Cells in a battery box slide in between guides, and the outer guides, two at each side, also carry the pull of the clamp that presses the row together. From the box's middle, front face and underside, the guiding face stands at x 189 and the case wall at 218.5; a post that ends at y 118 takes the clamp screws at heights 36 and 170, with one guide centred at 36 and one at 172, and the stop behind the cells meets the guide from y 695 to the rear wall at 743.5. Each guide carries 0.73 kN of pull, the upper ones must also fit over handle plates on the wall, 30 high and 4 thick, and stiffen the wall there against a handle load of 630 N, and 8,000 guides a year serve both sides of the box.

A channel suits both jobs: its web guides the cells, and its flanges reach the case wall and are welded to it. Together they form a closed box, which stiffens the wall behind the handles. I laser cut it from 1.5 mm DC01 and fold it twice.

The flanges are 29.5 mm deep, the distance from guide face to wall. The web is 36 mm high, which leaves 33 mm inside, so a handle plate fits with 1.5 mm above and below.

The rail is 625.5 mm long and runs from the post to the rear wall. The stop behind the cells can then be welded to it over its whole depth of 48.5 mm.

One flange has eleven slots of 32 × 16 mm, which take out about 60 g. Beside a slot 111 mm² of steel remain, and the clamp's pull gives 730 / 111 = 7 MPa. The slots are spaced evenly about the middle, so the same rail, turned end for end, fits the other side.

The part in FreeCAD (millimetres):

```python
"""Side rail.

The origin is on the guiding face, midway along the rail's length and height;
x points to the case wall, y to the rear and z up.
"""

import FreeCAD as App
import Part
from FreeCAD import Vector

WIDTH = 440
LENGTH = 745
SHEET = 1.5
INNER_W, REAR_Y = WIDTH - 2 * SHEET, LENGTH - SHEET
BAY_W = 178
BAY_FRONT = 110
DIVIDER_W = 22
RAIL_X, RAIL_H = DIVIDER_W / 2 + BAY_W, 36
POST_T = 8
RAIL_Y = BAY_FRONT + POST_T


def bend(shape, x, radius):
    """Round the lengthwise edges that lie at x."""
    edges = [e for e in shape.Edges
             if abs(e.CenterOfMass.x - x) < 1e-4 and abs(e.CenterOfMass.y) < 1e-4]
    return shape.makeFillet(radius, edges)


def slot(x, y, length, width, height):
    """Slot along y, centred on (x, y) and standing on z = 0."""
    r = width / 2
    s = length / 2 - r
    a, b = Vector(x + r, y - s, 0), Vector(x + r, y + s, 0)
    c, d = Vector(x - r, y + s, 0), Vector(x - r, y - s, 0)
    outline = Part.Wire([
        Part.LineSegment(a, b).toShape(),
        Part.Arc(b, Vector(x, y + length / 2, 0), c).toShape(),
        Part.LineSegment(c, d).toShape(),
        Part.Arc(d, Vector(x, y - length / 2, 0), a).toShape(),
    ])
    return Part.Face(outline).extrude(Vector(0, 0, height))


width = INNER_W / 2 - RAIL_X
length = REAR_Y - RAIL_Y
outer, inner = RAIL_H / 2, RAIL_H / 2 - SHEET

section = [(width, outer), (0, outer), (0, -outer), (width, -outer),
           (width, -inner), (SHEET, -inner), (SHEET, inner), (width, inner)]
points = [Vector(x, -length / 2, z) for x, z in section]
rail = Part.Face(Part.makePolygon(points + points[:1])).extrude(Vector(0, length, 0))
rail = bend(rail, 0, 2 * SHEET)
rail = bend(rail, SHEET, SHEET)

# The slots go through the upper flange only
slots = [slot(16.5, 52 * i, 32, 16, RAIL_H) for i in range(-5, 6)]

result = rail.cut(Part.makeCompound(slots))
Part.show(result)
```
